In a light switch whose shaft also slides 8.7 mm, this insulating piece turns the dimmer's wiper through 280 degrees in every shaft position. The datum is the underside of a fixed 1.5 mm insulator with a 9.3 mm hole: the shaft's 4 mm square end, rounded to 5.3 mm over its corners, reaches 9.5 mm below it when in and 0.8 mm when fully out, and its collar comes down to 6.6 mm above it, inside a slider's 9.4 mm recess. A 2.8 mm bearing hole lies from 13.1 to 15.5 mm below, the wiper (0.25 mm strip, two 1.5 mm holes 3.2 mm apart on a line 6.25 mm from the axis) sits at 11.1 mm, and a stop block 2 mm deep between 5.7 and 7.6 mm radius leaves a 2.6 mm lug those 280 degrees and takes 0.6 N·m; the lug must point along the wiper's coil contact, which seen from above lies 23.4 degrees clockwise of the direction opposite the two holes; the well is 18 mm wide, may reach 90 °C, and 150,000 are made a year.

Heat and live parts call for a heat-resistant insulator, so the rotor is glass-filled PBT, injection moulded and parted in the middle of its flange.

It turns in two bearings far apart: a 2.6 mm pivot below, and a 9 mm journal through the insulator. The journal is tall so that 7.1 mm of the square still overlap the rotor with the shaft fully out. A chamfer on its top leads the switch's slider back over it.

The pocket is 4.35 mm square without draft over its first 8 mm, then narrows to 4.21 mm at the floor. The square therefore slides freely at any depth, at the price of about 12 degrees of lost motion with the shaft out. A floor of 1.3 mm insulates the shaft from the wiper.

A lug 2.6 mm wide meets the stop. There 0.6 N·m is 90 N on 3.4 mm², or 26 MPa. Two 1.4 mm pegs pass through the wiper and are heat-staked, which saves screws.

The part in FreeCAD (millimetres):

```python
"""Rotor.

Z = 0 is the underside of its flange, where the wiper sits, 11.1 mm below the insulator's underside; Z runs up toward the insulator.
The constants for places along the shaft, such as FOOT_Z, SHAFT_END and ROTOR_Z, count from a plane 5.5 mm above the insulator's underside.
"""

from math import atan2, degrees, radians, sqrt, tan
import FreeCAD as App
import Part
from FreeCAD import Vector

DRAFT, FINE_DRAFT = 1, 0.5
WELL_FLOOR = -21
FOOT_Z = -4
PLAY = 0.2  # round moulded and stamped pieces
SHAFT_END = -15
SQUARE = 4
SHAFT_COLLAR_Z = 1.1
COIL_R = 7.3
FORMER_D = 2.6
WIRE = 0.2
COIL_H = FORMER_D + 2 * WIRE
COIL_TOP = WELL_FLOOR + COIL_H
WIPER_T = 0.25
WIPER_SLOPE = 5
WIPER_KNEE = -4.4
PRONG_Y = 2.9
DOME_H = 0.2
DOME_X = sqrt(COIL_R**2 - PRONG_Y**2)
COIL_DROP = (DOME_X - WIPER_KNEE) * tan(radians(WIPER_SLOPE)) + DOME_H + WIPER_T
WIPER_ANGLE = degrees(atan2(-PRONG_Y, DOME_X))
ROTOR_Z, ROTOR_TOP = COIL_TOP + COIL_DROP, SHAFT_COLLAR_Z - 1.5 * PLAY  # its journal reaches up into the slider
ROTOR_D, ROTOR_T, HUB_D, JOURNAL_D, PIVOT_D = 15.6, 1.5, 11, 9, 2.6
JOURNAL_LEAD = 0.5  # the slider leaves the journal at headlamps, and this chamfer leads it back on
POCKET, POCKET_LAND = SQUARE + 0.35, 8  # without draft where the square bears with the lamps on; below that it narrows to 4.2 at the floor
PEGS = [(-6.25, 1.6), (-6.25, -1.6)]
PEG_D = 1.4
PEG_HEAD = 2.2
PEG_HEAD_H = 0.4
LUG_W = 2.6
LUG_R = 7.6
INSULATOR_T = 1.5
staked = True


def rounded_square(size, radius, z):
    c = size / 2 - radius
    corners = [(c, c), (-c, c), (-c, -c), (c, -c)]
    arcs = [
        Part.makeCircle(radius, Vector(x, y, z), Vector(0, 0, 1), 90 * i, 90 * (i + 1))
        for i, (x, y) in enumerate(corners)
    ]
    edges = []
    for i, arc in enumerate(arcs):
        edges.append(Part.makeLine(arcs[i - 1].Vertexes[-1].Point, arc.Vertexes[0].Point))
        edges.append(arc)
    return Part.Wire(edges)


def lug_section(draft, z):
    x0, x1, y = -draft, LUG_R + draft, LUG_W / 2 + draft
    return Part.makePolygon([
        Vector(x0, -y, z),
        Vector(x1, -y, z),
        Vector(x1, y, z),
        Vector(x0, y, z),
        Vector(x0, -y, z),
    ])


shoulder, top = FOOT_Z - INSULATOR_T - ROTOR_Z, ROTOR_TOP - ROTOR_Z
pivot_end = WELL_FLOOR + 1.5 * PLAY - ROTOR_Z
fine = tan(radians(FINE_DRAFT))
hub_top_r = HUB_D / 2 - (shoulder - ROTOR_T) * tan(radians(DRAFT))
journal_top_r = JOURNAL_D / 2 - (top - shoulder - JOURNAL_LEAD) * fine

# pivot, disc, hub and journal
profile = [
    (0, pivot_end),
    (PIVOT_D / 2 + pivot_end * fine, pivot_end),
    (PIVOT_D / 2, 0),
    (ROTOR_D / 2, 0),
    (ROTOR_D / 2, ROTOR_T),
    (HUB_D / 2, ROTOR_T),
    (hub_top_r, shoulder),
    (JOURNAL_D / 2, shoulder),
    (journal_top_r, top - JOURNAL_LEAD),
    (journal_top_r - JOURNAL_LEAD, top),
    (0, top),
    (0, pivot_end),
]
rotor = Part.Face(Part.makePolygon([Vector(r, 0, z) for r, z in profile])).revolve(
    Vector(0, 0, 0), Vector(0, 0, 1), 360
)
hub_foot = [
    e for e in rotor.Edges
    if isinstance(e.Curve, Part.Circle) and abs(e.Curve.Radius - HUB_D / 2) < 1e-4
]
rotor = rotor.makeFillet(0.6, hub_foot)

# stop lug
lug_h = shoulder - PLAY - ROTOR_T
lug_draft = lug_h * fine
lug = Part.makeLoft(
    [lug_section(lug_draft, ROTOR_T), lug_section(0, ROTOR_T + lug_h)], True, True
)
lug.rotate(Vector(0, 0, 0), Vector(0, 0, 1), WIPER_ANGLE)
rotor = rotor.fuse(lug)

# the shaft's square slides in this pocket
pocket_z = top - POCKET_LAND
pocket = rounded_square(POCKET, 0.3, pocket_z)
pocket_depth = ROTOR_TOP - SHAFT_END - POCKET_LAND + 1.5 * PLAY
narrowing = pocket_depth * fine
pocket_floor = rounded_square(POCKET - 2 * narrowing, 0.3 - narrowing, pocket_z - pocket_depth)
rotor = rotor.cut(Part.makeLoft([pocket_floor, pocket], True, True))
rotor = rotor.cut(Part.Face(pocket).extrude(Vector(0, 0, POCKET_LAND)))

# funnel
flare = 0.5 * tan(radians(40))
funnel = Part.makeLoft(
    [
        rounded_square(POCKET, 0.3, top - 0.5),
        rounded_square(POCKET + 2 * flare, 0.3 + flare, top),
    ],
    True,
    True,
)
rotor = rotor.cut(funnel)

# heat-staked over the wiper
peg_h = WIPER_T + (0 if staked else PEG_HEAD_H * (PEG_HEAD / PEG_D) ** 2)
for x, y in PEGS:
    rotor = rotor.fuse(Part.makeCylinder(PEG_D / 2, peg_h, Vector(x, y, -peg_h)))
    if staked:
        rotor = rotor.fuse(
            Part.makeCylinder(PEG_HEAD / 2, PEG_HEAD_H, Vector(x, y, -WIPER_T - PEG_HEAD_H))
        )

result = rotor
Part.show(result)
```
